A small underwater thruster runs flooded, with no shaft seal. Its motor drives the propeller directly through an aluminium rotor base; this part only keeps that base centred and stops it from pulling off.

From the base's outer face (0), along the axis:
- 0 to 6.9: rotor base, with a 4.98 reamed seat.
- 7 to 12 and 40 to 45: plastic bushes, 5.08 bore, lubricated by water.
- 45.1 to 51.1: a bought collar, 5 bore, with one M3 set screw at 48.1. It bears on the second bush.
- The space ahead is free up to 60.
- Astern thrust of 40 N pulls the base away from the bushes. 3600 rpm, both ways.
- Fresh and salt water, with some grit.

Six thrusters per robot make 240 a year.

Since the motor's torque goes straight to the propeller, this shaft carries little: the propeller's small side loads, the drag of two bushes, and 40 N of pull, which makes 40 / 19.6 mm² = 2 MPa. The bushes and the collar set the size, 5 mm. Running bare in salt water sets the material, stainless 316.

I start from ground bar, so the running surface comes finished and gives 0.08 of play in the bushes. It is cut to 54 long, which passes the collar by 2.9. The end in the rotor base is knurled over 5 mm, to bite in the reamed aluminium seat.

At the other end, a flat 0.5 deep and 8 long is milled for the collar's set screw. The screw then can't raise a burr on the round surface, and the collar can't creep round. The flat starts at 46, beyond the second bush, so the bush runs on a full circle. Both ends are chamfered by 0.5, to enter bushes and seat without scraping them.

The part in FreeCAD (millimetres):

```python
"""Shaft. Ground bar, h6. It is knurled at z = 0 for the rotor base and has a flat for the collar's screw."""

import FreeCAD as App
import Part
from FreeCAD import Vector

BREAK = 0.5
SHAFT_D = 5
SHAFT_L = 54
SHAFT_FLAT = (0.5, 8)

shaft = Part.makeCylinder(SHAFT_D / 2, SHAFT_L)
shaft = shaft.makeChamfer(BREAK, [e for e in shaft.Edges if isinstance(e.Curve, Part.Circle)])
flat = Part.makeBox(
    SHAFT_D,
    SHAFT_D,
    SHAFT_FLAT[1],
    Vector(SHAFT_D / 2 - SHAFT_FLAT[0], -SHAFT_D / 2, SHAFT_L - SHAFT_FLAT[1]),
)
shaft = shaft.cut(flat)

result = shaft
Part.show(result)
```
